- Job: keep heat out of a centrifuge's cold bowl and carry the bowl, with its coil about 6 kg.
- Datum: the bowl's axis, and the top of four steel ledges, each 50 mm wide, that reach inward to 232 mm radius.
- The bowl's underside lies at height 18.8. Its outside radius is 239.2 mm, with a 61 mm corner. Its floor opening has a rubber bead of 89.5 mm radius.
- The coil reaches 247.2 mm radius. Two 8 mm tails leave it at y 0 and run level along x 243.2, one at height 85 to y −45, the other at height 204 to y 64. There they bend at 20 mm radius and run straight down to height −23.
- The tails are brazed to pipes between −23 and −15, with the insulation in place.
- A probe's 13 mm nut sits under the bowl at x 0, y −168.
- Bowl and insulation are lowered together into a steel ring of 266 mm inside radius. A deck closes the space at 213.
- Bowl −10 °C, room 25 °C; the cooling unit removes 800 W.
- 3,000 a year.

Foamed in a shut mould, this is one rigid cup that both insulates and supports. Its side is about 14 mm thick. With foam of 0.025 W/m K it leaks 0.025 × 0.30 × 35 / 0.014 = 19 W, little beside 800 W. The floor fills the 18.8 mm under the bowl. On the four ledges the foam bears only 60 / (4 × 50 × 26) = 0.01 MPa.

The outside tapers from 265 mm radius at the top to 261.5 mm at the foot. That releases it from the mould and gives 4.5 mm of room as it enters the steel ring. The bore also widens upward, for the core.

Two channels, 10 mm wide at the foot, run the full height for the upright part of the coil's tails. With channels alone the cup would not slide home: beside them, the tails' level runs and bends would stand about 2 mm into the foam at the y −45 tail and 4 mm at the y 64 tail. So each channel opens into a slot toward y 0, also 10 mm wide at its foot: as far as y −20 from height 60 to the top, and as far as y 30 from height 180 to the top. At those ends the level runs already clear the bore, by about 0.5 mm and 1 mm. The slots widen upward, so they release from the core. Round each tail the underside is cut away 16 mm deep and 92 mm across, which keeps foam away from the torch's flame. The copper still carries heat up the tail, and 16 + 15 = 31 mm above the joint the foam stands only about 1 mm from it. Each tail must be wrapped in a wet rag between joint and foam while it is brazed, or the foam chars and gives off poisonous fumes. A 22 mm hole clears the probe's nut and lead.

CAD program (build123d, mm):

```python
"""Insulation. z counts from the floor under the machine; the ledges' top, height 0 in the brief, lies at z 95."""

from build123d import *

DRAFT = 1
DECK = 310
SHEET = 2
BOWL_R = 238
BOWL_T = 1.2
BOWL_FLOOR = 115
BOWL_CORNER = 60
BOWL_HOLE = 88
COIL_D = 8
COIL_R = BOWL_R + BOWL_T + COIL_D / 2
TAILS = (-45, 64)
TAIL_SLOTS = ((-20, 155), (30, 275))  # the y at which each tail's slot ends, and the z of its foot
TORCH_ROOM = (92, 16)
GUARD_R = 266
GUARD_FOOT = 95
PROBE = (0, -168)
CUT = Mode.SUBTRACT


def level(z):
    return Plane.XY.offset(z)


def outline(points):
    """A polygon; a third number rounds that corner."""
    with BuildSketch() as sketch:
        Polygon(*[p[:2] for p in points], align=None)
        for x, y, radius in (p for p in points if len(p) > 2):
            fillet(sketch.vertices().sort_by_distance((x, y, 0))[0], radius)
    face = sketch.face()
    return face if face.normal_at().Z > 0 else -face


def turned(points):
    """Revolves (radius, z) points about z."""
    with BuildPart() as part:
        with BuildSketch(Plane.XZ):
            add(outline(points))
        revolve(axis=Axis.Z)
    return part.part


def rounds(plane, places, d, height, taper=0):
    """Round pins, bosses or holes that stand on a plane."""
    with BuildPart() as part:
        with BuildSketch(plane):
            with Locations(*places):
                Circle(d / 2)
        extrude(amount=height, taper=taper)
    return part.part


INSULATION = [(GUARD_R - 4.5, GUARD_FOOT, 3), (GUARD_R - 1, DECK - SHEET)]


def torch_room():
    """Keeps the foam away from the brazed joints."""
    return rounds(level(GUARD_FOOT), [(COIL_R, y) for y in TAILS], *TORCH_ROOM, 5)


z, r = BOWL_FLOOR - BOWL_T, COIL_R + COIL_D / 2 + 0.5
with BuildPart() as foam:
    add(turned([(BOWL_HOLE + 4, GUARD_FOOT), *INSULATION, (r + 2.5, DECK - SHEET), (r, z, BOWL_CORNER + 5), (BOWL_HOLE + 4.5, z)]))
    add(rounds(level(GUARD_FOOT), [(COIL_R, y) for y in TAILS], 10, DECK - GUARD_FOOT, -0.6), mode=CUT)
    for y, (end, foot) in zip(TAILS, TAIL_SLOTS):  # let the tails' bends and level runs pass as the cup slides home
        with BuildSketch(level(foot)):
            with Locations((COIL_R, (y + end) / 2)):
                Rectangle(10, abs(y - end))
        extrude(amount=DECK - foot, taper=-0.6, mode=CUT)
    add(torch_room(), mode=CUT)
    add(rounds(level(GUARD_FOOT), [PROBE], 22, 20, -DRAFT), mode=CUT)

result = foam.part
```
